This rod carries the push of an air piston to the closing disc of a vacuum valve. It runs in room air, inside a bellows, and never touches the vacuum. Distances are from the carrier's end face, with the valve shut.

- Carrier: M8 thread, 13 mm deep.
- Two bronze bushes, 12 mm bore, at 26 to 36 mm and 139 to 148 mm. The bellows breathes through the first.
- Rubber seal: 12 x 2 O-ring in a 15.4 mm groove at 133 mm, fitted over the rod's piston end.
- Piston: 8.1 mm hole. From 152.4 mm come a 1.6 mm washer, the 6.5 mm web, another washer and an M8 lock nut 8 mm high. A small O-ring seals the hole at the web's far side.
- Stroke 14 mm toward the piston, 5,000 cycles between services.
- Push 3,450 N; pull up to 2,800 N if the disc sticks.
- The carrier end reaches 450 °C.
- 500 a year.

Since the rod sits in air and is screwed rather than welded, it can be 303, which turns easily. Its sulphur would rule it out in vacuum or under a weld. The running length is ground for the rubber seal.

It is 11.9 mm across, 0.1 mm under the bushes, and that play is the bellows' breathing path. The O-ring is squeezed from 2 to 1.75 mm.

The shoulders are 152.4 mm apart. At the piston end the last 1.5 mm tapers to 11.1 mm, so the rod enters the seal without cutting it. The shoulder left there carries 3,450 N / 41.4 mm² = 83 MPa.

Beyond it an 8 mm shank stays plain for 8.1 mm, through washer and web, to give the small O-ring a smooth seat. The M8 thread then runs to 20.5 mm, 2.8 mm past the nut.

The carrier end has 11 mm of M8 with a 6.2 mm relief, so the shoulder seats fully. A stuck disc loads that neck to 2,800 N / 30 mm² = 93 MPa.

The model, in build123d:

```python
"""Stem. M8 at both ends, with a lead-in for the stem seal. The bellows breathes through the play in the bush."""

from build123d import *

CYLINDER_AT = 153
CARRIER_AT = -9
EDGE = 0.3
LEAD_IN = 0.4
LEAD_IN_L = 1.5
M8_WASHER = 1.6
CARRIER_L = 30
STEM_D, STEM_PLAY, STEM_THREAD, STEM_FOOT, STEM_TOP = 12, 0.1, 8, 11, 20.5
BASE_T = 19
SPARE_TRAVEL = 3
STEM_AT = CARRIER_AT + CARRIER_L
PISTON_AT = CYLINDER_AT + BASE_T + SPARE_TRAVEL
STEM_L = PISTON_AT - M8_WASHER - STEM_AT
CUT = Mode.SUBTRACT


def turn(*corners, mode=Mode.ADD):
    """Revolves an outline of (diameter, z) corners about Z."""
    with BuildSketch(Plane.XZ) as half:
        Polygon(*[(d / 2, z) for d, z in corners], align=None)
    revolve(half.sketch, Axis.Z, mode=mode)


def rounds(d, start, end, places=((0, 0),), plane=Plane.XY, mode=Mode.ADD, taper=0):
    """A round boss at each place, from start to end along the plane's normal."""
    with BuildSketch(plane.offset(start)) as circles:
        with Locations(*places):
            Circle(d / 2)
    extrude(circles.sketch, end - start, mode=mode, taper=taper)


def groove(face_d, root_d, start, width):
    turn((face_d, start), (root_d, start), (root_d, start + width), (face_d, start + width), mode=CUT)


def rims(piece, *corners):
    """The round edges about Z at these (diameter, z) corners."""
    return [e for e in piece.edges().filter_by(GeomType.CIRCLE) for d, z in corners
            if abs(2 * e.radius - d) < 0.11 and (e.arc_center - Vector(0, 0, z)).length < 0.01]


d, top = STEM_D - STEM_PLAY, STEM_L + STEM_TOP
with BuildPart() as stem:
    turn((0, 0), (d, 0), (d, STEM_L - LEAD_IN_L), (d - 2 * LEAD_IN, STEM_L), (0, STEM_L))
    rounds(STEM_THREAD, -STEM_FOOT, top)
    chamfer(rims(stem, (STEM_THREAD, -STEM_FOOT), (STEM_THREAD, top)), 0.8)
    chamfer(rims(stem, (d, 0)), EDGE)
    groove(STEM_THREAD, 6.2, -2.5, 2.5)

result = stem.part
```
